Upper half of a 6.4 kg portable lamp's case, outdoors in rain, 5,000 a year. Heights are from the seam; x and y from the case's centre, y rearward. The folded mast lies along x = 0, axis 54 up. Its hinge foot, 79 wide, stands 11 up on four M5 screws (x ±30.5, y 204 and 240) beside a 12 mm cable gland (y 237), and brings 40 N m. Under the foot lie a 1.5 mm sealing cord and, round the gland, a 12 x 1.5 O-ring; below the floor a steel plate, 84 x 54.5 x 2, spreads the load. A mast clip sits at y -164, 31 up. The 182 wide head stows ahead of y -184. Below, a battery strap reaches 2 up at x -8, y -70. The lower shell follows this part's outline and screws; its groove, 2.6 x 4, holds a 3 mm sponge cord. A 54 x 95 key panel sits at x 89.5, y 137.5; M20 and M8 sockets at y 135 and 165, 39 up, in the right side, under a pegged flap. It carries half the handle and one strap pin, 4 x 30.

Everything here hangs on one direction of draw, so I mould the shell in PC-ASA, the weatherproof counterpart of PC-ABS, from its seam, with 3.4 mm walls and 2 degrees of draft; slides form the ports and the strap pin's pocket. The pin is moulded in.

The channel's floor is 85 mm wide at 11 mm, where the hinge stands, and a keyed pedestal rises to 31 mm for the clip. Rails up to 83 mm guard the mast on both sides. The roof falls 4 degrees each way from its ridge, so that rain runs off.

A tongue, 1.6 wide and 2 deep, enters the groove and squeezes the cord from 3 to 2 mm. Thirteen bosses take 4.2 mm screws from below. Ten end 40 mm above the seam, the one under the channel 6 mm below it and the handle's two at the seam; 1.8 mm ribs tie the ten to the walls. Two ribs end 0.7 mm above the battery strap and back it. A bulkhead keeps the hollow cheeks beside the head's bay out of the sealed room.

The model, in CadQuery:

```python
"""Top shell."""

import math
import cadquery as cq

SEAM = 86  # the shells meet at half height, so that each draws from its mould
WALL, DRAFT = 3.4, 2
SIDE, FRONT, REAR = 130, -256, 252
RIDGE, DEPTH, SLOPE, EDGE = 79, 79, 4, 9  # the roof falls from the ridge to both sides
BAY_X, BAY_Y = 93.5, -184
FLANKS = [(SIDE, -98, 13), (64, -68, 22), (64, 58, 26), (SIDE, 88, 14), (SIDE, REAR, 34),
          (-SIDE, REAR, 34), (-SIDE, 100, 30), (-111, 62, 40), (-111, -58, 40), (-SIDE, -92, 30)]
NOSE = [(112, FRONT, 26), (SIDE, -208, 110), (SIDE, -110, 30)]
BUMPER_Z = 76.5
BUMPER = [(58, 197, 16), (SIDE + 0.6, 197, 16), (SIDE + 0.6, REAR + 0.6, 34.6), (58, REAR + 0.6, 16)]
HANDLE = [(129, -125, 14), (129, 115, 14), (76, 115, 14), (105, 52, 30), (98, -5, 200), (105, -62, 30), (76, -125, 14)]
HANDLE_H, HANDLE_BLEND, HANDLE_SCREWS = 18, 10, [(115, -40), (115, 30)]  # screws from below
BANDS = (-163, -136, 152, 179)
BAND_T = 4.6
BAND_X = 138
CHANNEL_X, CHANNEL_Z = 42.5, 11
RAIL_X, RAIL_W, RAIL_Z, RAIL_WEBS = 51, 13.5, 83, (-175, *BANDS[:2], -8, 18, *BANDS[2:], 212, 238)
TOWERS = {(-75, -149.5): -90, (-106, -112): 180, (-84, -32): 180, (-84, 36): 180, (-106, 122): 180, (-86, 222): 90,
          (75, -149.5): -90, (104, -116): 0, (36, 8): 0, (74, 86): -65, (86, 222): 90}  # screw towers, and the way of each one's rib to the wall
TOWER_TOP = 40
LOW_TOWER = -6
PILOT = 3.4
SEAM_WALL = 4.6
TONGUE = (1.6, 2)
GROOVE_W = 1.8
GROOVE_H = 1.2
FRONT_PIN = (118, -184, 65, 48)
PIN_L = 30
CLIP_Y = -164
CLIP_W = 66
CLIP_FOOT = 23
CLIP_KEY = 22
PANEL_XY, PANEL_W, PANEL_L, PANEL_SEAT = (89.5, 137.5), 54, 95, 3.2
OPENING = (45, 70)
PANEL_SCREWS = [(x, y) for x in (-15, 15) for y in (-42, 42)]
PORT_Y = 148
PORT_Z = 36
FLAP_H = 38
USB_AT, JACK_AT, FLAP_PEGS = (-13, 3), (17, 3), [(-18, -15), (18, -15)]
FLOOR = WALL - DEPTH
PACK = (98, 116, 70)
PACK_X = -8
PACK_Y = -70
STRAP_T = 2
FOAM_FITTED = 3.5
LINER_FITTED = 2
PACK_TOP = FLOOR + LINER_FITTED + PACK[2]
MAST_Y, PIVOT_Z = 227, 140
BASE_SCREWS, BASE_GLAND = [(x, y) for x in (-30.5, 30.5) for y in (-23, 13)], (0, 10)


def tan(degrees):
    return math.tan(math.radians(degrees))


def mirrored(half):
    return half + [(-x, y, r) for x, y, r in reversed(half)]


def oblong(x0, x1, y0, y1, r=0):
    return [(x0, y0, r), (x1, y0, r), (x1, y1, r), (x0, y1, r)]


def centred(size, r=0):
    return oblong(-size[0] / 2, size[0] / 2, -size[1] / 2, size[1] / 2, r)


def together(*parts):
    """Several bodies on one stack, to be joined or cut in one go."""
    return cq.Workplane().newObject([body for part in parts for body in part.vals()])


def each(places, shape):
    return together(*(shape.translate((*at, 0)) for at in places))


def corners(plan, inset=0):
    """Each corner moved in by inset: its point, radius, and the ways in and out."""
    for a, b, c in zip(plan[-1:] + plan[:-1], plan, plan[1:] + plan[:1]):
        a, b, c, r = cq.Vector(a[0], a[1]), cq.Vector(b[0], b[1]), cq.Vector(c[0], c[1]), b[2]
        u, v = (b - a).normalized(), (c - b).normalized()
        radius = max(r - inset * math.copysign(1, u.cross(v).z), min(r, 2))
        yield b + cq.Vector(-u.y - v.y, u.x + v.x) * (inset / (1 + u.dot(v))), radius, u, v


def outline(plan, inset=0, plane="XY", origin=(0, 0, 0)):
    """The closed wire of a plan, with its corners rounded."""
    wire = cq.Workplane(plane, origin=origin)
    for i, (p, r, u, v) in enumerate(corners(plan, inset)):
        half = math.acos(u.dot(v)) / 2
        start, end = p - u * (r * math.tan(half)), p + v * (r * math.tan(half))
        wire = wire.lineTo(start.x, start.y) if i else wire.moveTo(start.x, start.y)
        if r > 0:
            middle = p + (v - u).normalized() * (r * (1 / math.cos(half) - 1))
            wire = wire.threePointArc((middle.x, middle.y), (end.x, end.y))
    return wire.close()


def drafted(plan, z0, z1, draft, inset=0):
    """A plan drawn at z0 that narrows toward z1."""
    height, base = abs(z1 - z0), outline(plan, inset)
    if draft > 0:
        solid = base.extrude(height, taper=draft)
    else:  # it widens, with its sharp corners kept
        end = base.val().offset2D(-height * tan(draft), "intersection")[0]
        solid = cq.Workplane(obj=cq.Solid.makeLoft([base.val(), end.translate(cq.Vector(0, 0, height))]))
    if z1 < z0:
        solid = solid.mirror("XY")
    return solid.translate((0, 0, z0))


def post(d, z0, z1, draft=1):
    """A round boss or core pin, d across at z0, that grows toward z1."""
    h = abs(z1 - z0)
    return cq.Workplane(obj=cq.Solid.makeCone(d / 2, d / 2 + h * tan(draft), h, cq.Vector(0, 0, z0), cq.Vector(0, 0, z1 - z0)))


ROOM = [(-SIDE, BAY_Y, 4), (SIDE, BAY_Y, 4), *FLANKS]  # what the seal encloses
BASE_SEAL = oblong(-36, 36, -29.5, 20, 5)  # under the hinge's foot, round its holes
PANEL = cq.Plane(origin=(*PANEL_XY, RIDGE - PANEL_XY[0] * tan(SLOPE)), xDir=(1, 0, -tan(SLOPE)), normal=(tan(SLOPE), 0, 1))
PORTS = cq.Plane(origin=(SIDE - PORT_Z * tan(DRAFT), PORT_Y, PORT_Z), xDir=(0, 1, 0), normal=(1, 0, tan(DRAFT)))
PORT_HOLES = [(USB_AT, 20.5), (JACK_AT, 8.4), *((at, 4) for at in FLAP_PEGS)]


def on_panel(part):
    return part.newObject([body.moved(cq.Location(PANEL)) for body in part.vals()])


def lump(plan, height, edge, inset, draft=DRAFT, roof=False):
    """A drafted block on the seam with a rounded top edge."""
    top = height - inset
    block = drafted(plan, 0, top + (1 if roof else 0), draft, inset)
    if roof:
        eaves = top - 300 * tan(SLOPE)
        above = [(-300, eaves), (0, top), (300, eaves), (300, top + 30), (-300, top + 30)]
        block = block.cut(cq.Workplane("XZ").polyline(above).close().extrude(300, both=True))
    return (
        block.edges()
        .filter(lambda e: e.BoundingBox().zmin > height / 2 and max(abs(v.X) for v in e.Vertices()) > 0.1)  # all but the ridge
        .fillet(edge - inset)
    )


def bay(grow=0):
    """Where the head is stowed."""
    return drafted(mirrored([(BAY_X + 2, -300, 3), (BAY_X, BAY_Y, 3)]), 110, 0, 1, -grow - 110 * tan(1))


def hull(inset):
    """Body, nose and rear bumpers, less the bay; inset by the wall it is the room inside."""
    joint = BANDS[0] + inset / 4
    front = (
        cq.Workplane("YZ")
        .polyline([(-300, -10), (joint - 10 * tan(1), -10), (joint + 100 * tan(1), 100), (-300, 100)])
        .close()
        .extrude(200, both=True)
    )
    bumper = lump(BUMPER, BUMPER_Z, EDGE + 3, inset and inset + 0.3)
    nose = lump(mirrored(NOSE), RIDGE, 13, inset, 3.5, True).intersect(front)
    body = (
        lump([(-SIDE, -220, 20), (SIDE, -220, 20), *FLANKS], RIDGE, EDGE, inset, roof=True)
        .cut(front)
        .union(nose)
        .union(together(bumper, bumper.mirror("YZ")))
        .cut(bay(inset))
    )
    if inset:  # bulkhead that keeps the cheeks out of the sealed room
        body = body.cut(drafted(oblong(-140, 140, BAY_Y - 0.9, BAY_Y + WALL + 0.9), 90, -1, 0.55))
    return body


def band(y, height, x0=-BAND_X, x1=BAND_X):
    """A guard rib round the case."""
    lean, r = height * tan(DRAFT), min(12, height / 2)
    return (
        outline([(x0, 0, 0), (x1, 0, 0), (x1 - lean, height, r), (x0 + lean, height, r)], plane="XZ", origin=(0, y, 0))
        .extrude(BAND_T, both=True)
        .intersect(drafted(oblong(-150, 150, y - BAND_T / 2, y + BAND_T / 2), 0, 90, 0.55))
    )


def strap_recess(grow=0):
    """The corner pocket that a strap pin crosses, open to the side and away from the seam."""
    x, y, _, floor = FRONT_PIN
    plan = [(x - 10, y - 12, 3), (x + 50, y - 13, 3), (x + 50, y + 13, 3), (x - 10, y + 12, 3)]
    return drafted(plan, 100, floor - grow, 1, -grow)


def pin_dimple(grow=0):
    x, y, z, _ = FRONT_PIN
    return drafted(oblong(x - 5, x + 1, y - 25, y - 18, 1), z + 8, z - grow, 1, -grow)


def strap_pin():
    return cq.Workplane("XZ", origin=FRONT_PIN[:3]).circle(2).extrude(PIN_L / 2, both=True)


def with_handle(inset):
    body, handle = hull(inset), lump(HANDLE, HANDLE_H, 11, inset)

    def where_they_meet(edge):
        middle = edge.positionAt(0.5)
        point = cq.Vertex.makeVertex(middle.x, middle.y, middle.z)
        return middle.z > 0.1 and all(point.distance(part.val()) < 0.01 for part in (handle, body))

    return body.union(handle).edges().filter(where_they_meet).fillet(HANDLE_BLEND + inset)


def handle_room():
    """The hollow of the handle, outside the sealed room."""
    return (
        with_handle(WALL)
        .intersect(drafted(oblong(0, 150, -130, 130), 0, 40, 1))
        .cut(drafted(ROOM, 40, -1, 0.6, -0.4))
    )


def seal_ring(plan, inset, width, z0, z1, draft=1):
    """A groove or tongue that follows a plan, and narrows toward z1."""
    return drafted(plan, z0, z1, draft, inset - width / 2).cut(drafted(plan, z0, z1, -draft, inset + width / 2))


def hollow():
    """The cheeks and the sealed room."""
    inside = hull(WALL)
    cheeks = inside.intersect(cq.Workplane().box(400, 200, 200).translate((0, BAY_Y - 100, 0)))
    return inside.intersect(drafted(ROOM, 0, RIDGE, 0.55, WALL + 0.2)).union(cheeks)


def tower_top(at):
    return LOW_TOWER if abs(at[0]) < CHANNEL_X else TOWER_TOP


def tower_ribs(z0, z1):
    rib = drafted(oblong(0, 45, -0.9, 0.9), z0, z1, -0.55)
    return together(*(rib.rotate((0, 0, 0), (0, 0, 1), way).translate((*at, 0)) for at, way in TOWERS.items()))


def cheek_keys():  # they keep the halves of the cheeks in line
    key = drafted(centred((1.3, 52)), 0, -TONGUE[1], 3)
    return together(*(key.rotate((0, 0, 0), (0, 0, 1), s).translate((s * (BAY_X + 2.3), BAY_Y - 34, 0)) for s in (-1, 1)))


def channel(grow=0):
    """Where the mast is stowed."""
    foot = CHANNEL_X + grow - grow * tan(DRAFT)
    head = CHANNEL_X + grow + (100 - CHANNEL_Z) * tan(DRAFT)
    return (
        cq.Workplane("XZ")
        .polyline([(-foot, CHANNEL_Z - grow), (foot, CHANNEL_Z - grow), (head, 100), (-head, 100)])
        .close()
        .extrude(300, both=True)
    )


def grip_rib():
    return (
        outline([(119.5, 68, 0), (127, 58, 0), (127.7, 58, 0), (127.2, 70.8, 5), (119.5, 71.3, 0)], plane="XZ")
        .extrude(2.2, both=True)
        .intersect(drafted(oblong(110, 135, -2.1, 2.1), 57, 73, 2))
    )


def port_pins():
    return together(*(
        cq.Workplane("YZ", origin=(PORTS.toWorldCoords(at) - cq.Vector(WALL + 1, 0, 0)).toTuple()).circle(d / 2).extrude(30)
        for at, d in PORT_HOLES
    ))


def roof(x, y):
    if abs(x) < CHANNEL_X:
        return CHANNEL_Z
    return BUMPER_Z if y > BUMPER[0][1] else RIDGE - abs(x) * tan(SLOPE)


def top_shell_moulding():
    seat, panel = PIVOT_Z - CLIP_FOOT - SEAM, centred((PANEL_W, PANEL_L), 6)
    pedestal = oblong(-CLIP_W / 2, CLIP_W / 2, CLIP_Y - 9, CLIP_Y + 13, 2)

    # the hollow, less what stands in it
    strap_backs = drafted(centred((2, 100)), PACK_TOP + FOAM_FITTED + STRAP_T + 0.7, CHANNEL_Z, -1)  # they back the strap
    room = (
        hollow()
        .cut(together(
            channel(WALL),
            strap_recess(WALL + 1),
            pin_dimple(2.4),
            on_panel(drafted(panel, 0, -PANEL_SEAT - WALL, 10, -WALL)),
        ))
        .union(drafted(pedestal, 0, seat - WALL, 1, 3))
        .cut(together(
            post(8.4, CHANNEL_Z, seat).translate((0, CLIP_Y, 0)),
            each(TOWERS, post(8.6, TOWER_TOP, RIDGE, 0.6)),
            tower_ribs(TOWER_TOP + 4, RIDGE),
            each([(PACK_X - 15, PACK_Y), (PACK_X + 15, PACK_Y)], strap_backs),
            on_panel(each(PANEL_SCREWS, post(5.2, -13.4, -WALL, 5))),
        ))
    )

    # the channel, less the keyed pedestal of the clip
    trough = channel().cut(together(
        drafted(pedestal, CHANNEL_Z, seat, 1),
        each([(-CLIP_KEY, CLIP_Y), (CLIP_KEY, CLIP_Y)], drafted(centred((3.6, 24)), CHANNEL_Z, seat + 1.5, 1)),
    ))

    grip_room = handle_room().cut(each(HANDLE_SCREWS, post(8.4, 0, HANDLE_H)))

    rail = (
        outline(oblong(RAIL_WEBS[0] - 2, RAIL_WEBS[-1] + 2, 50, RAIL_Z, 7), plane="YZ")
        .extrude(2 * RAIL_X, both=True)
        .intersect(drafted(oblong(RAIL_X - RAIL_W / 2, RAIL_X + RAIL_W / 2, RAIL_WEBS[0] - 2, RAIL_WEBS[-1] + 2, 3), 58, RAIL_Z + 1, 1))
    )
    rail_pockets = [drafted(oblong(x - 3.4, x + 3.4, a + 1.6, b - 1.6, 1), RAIL_Z, RAIL_Z - 7, 2)
                    for x in (-RAIL_X, RAIL_X) for a, b in zip(RAIL_WEBS, RAIL_WEBS[1:])]

    bands = [band(y, RAIL_Z) for y in BANDS[:2]] + [band(y, RAIL_Z, x1=0) for y in BANDS[2:]]
    bands += [band(y, PORT_Z - FLAP_H / 2 - 1, 100) for y in BANDS[2:]] + [band(191, 77, RAIL_X, SIDE + 2.5)]  # round the flap and the panel

    label = (
        drafted(centred((30, 62), 2), 1, -0.6, 10)
        .rotate((0, 0, 0), (0, 1, 0), -SLOPE)
        .translate((-81, 0, RIDGE - 81 * tan(SLOPE)))
    )

    pilots = [post(PILOT, tower_top(at), roof(*at) - 3, -0.5).translate((*at, 0)) for at in TOWERS]
    pilots += [each(HANDLE_SCREWS, post(PILOT, 0, HANDLE_H - WALL, -0.5)), post(PILOT, seat, seat - 15, -0.5).translate((0, CLIP_Y, 0))]

    base_holes = [post(d, 0, CHANNEL_Z + 1).translate((x, MAST_Y + y, 0))
                  for (x, y), d in [(BASE_GLAND, 12.2), *((at, 5.3) for at in BASE_SCREWS)]]
    base_seal = together(
        seal_ring(BASE_SEAL, 0, GROOVE_W, 0, -GROOVE_H),
        post(15.6, -GROOVE_H, 0).translate((*BASE_GLAND, 0)),
    ).translate((0, MAST_Y, CHANNEL_Z))

    return (
        with_handle(0)
        .union(together(*bands, rail, rail.mirror("YZ"), each([(0, PORT_Y + 9 * k - 4) for k in range(-3, 4)], grip_rib())))
        .cut(together(trough, room, grip_room, *rail_pockets, strap_recess(), strap_pin(), pin_dimple(), label))
        .union(each([at for at in TOWERS if tower_top(at) < 0], post(8.6, LOW_TOWER, CHANNEL_Z - 1, 0.6)))
        .cut(together(*pilots))
        .cut(together(
            on_panel(drafted(panel, 1, -PANEL_SEAT, 10, -1)),
            on_panel(drafted(centred(OPENING, 3), 0, -PANEL_SEAT - WALL - 1, 9, -1.2)),
            port_pins(),
            *base_holes,
        ))
        .cut(base_seal)
        .union(together(seal_ring(ROOM, SEAM_WALL / 2, TONGUE[0], 0, -TONGUE[1], 5), cheek_keys()))
    )


blank = top_shell_moulding()
holes = cq.Workplane(PANEL).workplane(offset=-PANEL_SEAT).pushPoints(PANEL_SCREWS).circle(2.3 / 2).extrude(-8)

result = blank.cut(holes)
```
